One short building block has to do three jobs in a toy knight, five pieces per toy, 200,000 a year. All neighbours have 4.7 mm holes on an 8 mm grid.

- Wheel (2): sits on a hub's flat face in two holes 16 mm apart, on a line 8 mm off the axle. Its ends must pass the 47 mm tyre by 2 to 5 mm, to make the toy bob. Each carries 2.5 N on its end.
- Chest (2): sits in two holes 16 mm apart; on its other side three parts hang at 16 mm spacing, on blind holes 3.4 mm deep.
- Lance (1): fills the 11.2 mm between arm and lance, and holds 20 g whose centre is 110 mm away.
- A six-year-old joins and parts it by hand. It should also take further blocks.

All three jobs want two joints on one side, and the chest wants three on the other. So the bar has two pegs on one edge, three on the opposite edge, and one at each end.

It is 43.2 mm long, 11.2 wide and 8 thick, with five holes of its own for further blocks. On the wheel the end pegs reach √(24.85² + 10²) = 26.8 mm from the axle, 3.3 mm past the tyre. Short ribs tie the end rings to the rim behind these pegs, which hit the floor every turn.

Pegs are 3.25 mm long and fit the blind holes. The 4.6 mm shank guides, and two ribs at 4.76 mm grip. The lance's weight pulls on it with 0.02 × 9.81 × 0.11 = 0.022 N·m, which two pegs at about 14 N hold; a knock will part them.

ABS springs without creeping loose quickly. The mould parts through the flatted pegs, so it needs no slides.

CAD program (CadQuery, mm):

```python
"""Bar 5."""

import math
import cadquery as cq

P = 8  # hole pitch
T = 8  # thickness of plates and bars
EDGE = 5.6  # from the last hole to a block's edge
RIM = 1.1
WEB = 1.1
DRAFT = 1
HOLE_D, RING_D = 4.7, 7
LEAD_IN = 0.2
LEAD_IN_DEPTH = 0.4
PEG_D, PEG_L, PEG_CHAMFER, PEG_FLATS = 4.6, 3.25, 0.25, 4  # the shank only guides, 0.1 free in its hole
RIB_D, RIB_W, RIB_RAMP = 4.76, 0.4, 0.5
PEG_POCKET, PEG_WEB = 2, 1.4
TIE_L, TIE_DROP = 1.6, 0.4  # short ribs from the outer rings to the rim


def row(count):
    return [(k - (count - 1) / 2) * P for k in range(count)]


def peg():
    """An edge peg along +x, flatted and cored on both faces; its ribs lie in the block's plane."""
    root = -RIM / 2
    ribs = (
        cq.Workplane("XY")
        .polyline([
            (root, 0),
            (root, RIB_D / 2),
            (PEG_L - PEG_CHAMFER - RIB_RAMP, RIB_D / 2),
            (PEG_L - PEG_CHAMFER, PEG_D / 2 - 0.05),
            (PEG_L - PEG_CHAMFER, 0),
        ])
        .close()
        .revolve(360, (0, 0, 0), (1, 0, 0))
        .intersect(cq.Workplane("XY").box(4 * PEG_L, 2 * RIB_D, RIB_W))
    )
    pockets = (
        cq.Workplane("XY")
        .pushPoints([((PEG_L - RIM) / 2 + 0.05, 0)])
        .box(PEG_POCKET + 0.1, PEG_POCKET, PEG_D)
    )
    shift = (PEG_WEB + PEG_D) / 2
    return (
        cq.Workplane("YZ", origin=(root, 0, 0))
        .circle(PEG_D / 2)
        .extrude(PEG_L - root)
        .faces(">X")
        .edges()
        .chamfer(PEG_CHAMFER)
        .union(ribs)
        .intersect(cq.Workplane("XY").box(4 * PEG_L, 2 * RIB_D, PEG_FLATS))
        .cut(pockets.translate((0, 0, shift)))
        .cut(pockets.translate((0, 0, -shift)))
    )


def bore(length):
    """A peg hole about z = 0: from each mouth a lead-in and a straight seat, then draft down to where the two core pins meet."""
    r = HOLE_D / 2
    floor = length / 2 - PEG_L
    return (
        cq.Workplane("XZ")
        .polyline([
            (0, 0),
            (r - floor * math.tan(math.radians(2 * DRAFT)), 0),
            (r, floor),
            (r, length / 2 - LEAD_IN_DEPTH),
            (r + LEAD_IN, length / 2),
            (0, length / 2),
        ])
        .close()
        .revolve(360, (0, 0, 0), (0, 1, 0))
        .mirror("XY", union=True)
    )


xs = row(5)
holes = [(x, 0) for x in xs]
length, width = 2 * (xs[-1] + EDGE), 2 * EDGE

# The body of a block about z = 0: a rim round a middle web, and a ring round each hole.
recess = (
    cq.Workplane("XY", origin=(0, 0, T / 2))
    .rect(length - 2 * RIM, width - 2 * RIM)
    .extrude((WEB - T) / 2, taper=DRAFT)
)
ring = cq.Solid.makeCone(RING_D / 2 + T / 2 * math.tan(math.radians(DRAFT)), RING_D / 2, T / 2)
rings = cq.Workplane("XY").pushPoints(holes).eachpoint(lambda loc: ring.moved(loc))

# Short ribs from ring to rim
tie_x = xs[-1] + RING_D / 2 + 0.5
ties = (
    cq.Workplane("XY")
    .pushPoints([(-tie_x, 0), (tie_x, 0)])
    .rect(TIE_L, RIM)
    .extrude(T / 2 - TIE_DROP, taper=DRAFT)
)

hole = bore(T).val()
bores = cq.Workplane("XY").pushPoints(holes).eachpoint(lambda loc: hole.moved(loc))

part = (
    cq.Workplane("XY")
    .rect(length, width)
    .extrude(T / 2, taper=DRAFT)
    .cut(recess)
    .union(rings)
    .union(ties)
    .mirror("XY", union=True)
    .cut(bores)
)

# Edge pegs, staggered from one edge to the opposite one
sites = [(x, EDGE, 90) for x in xs[::2]]
sites += [(x, -EDGE, -90) for x in xs[1::2]]
sites += [(xs[-1] + EDGE, 0, 0), (xs[0] - EDGE, 0, 180)]
edge_peg = peg()
for x, y, angle in sites:
    part = part.union(edge_peg.rotate((0, 0, 0), (0, 0, 1), angle).translate((x, y, 0)))

result = part
```
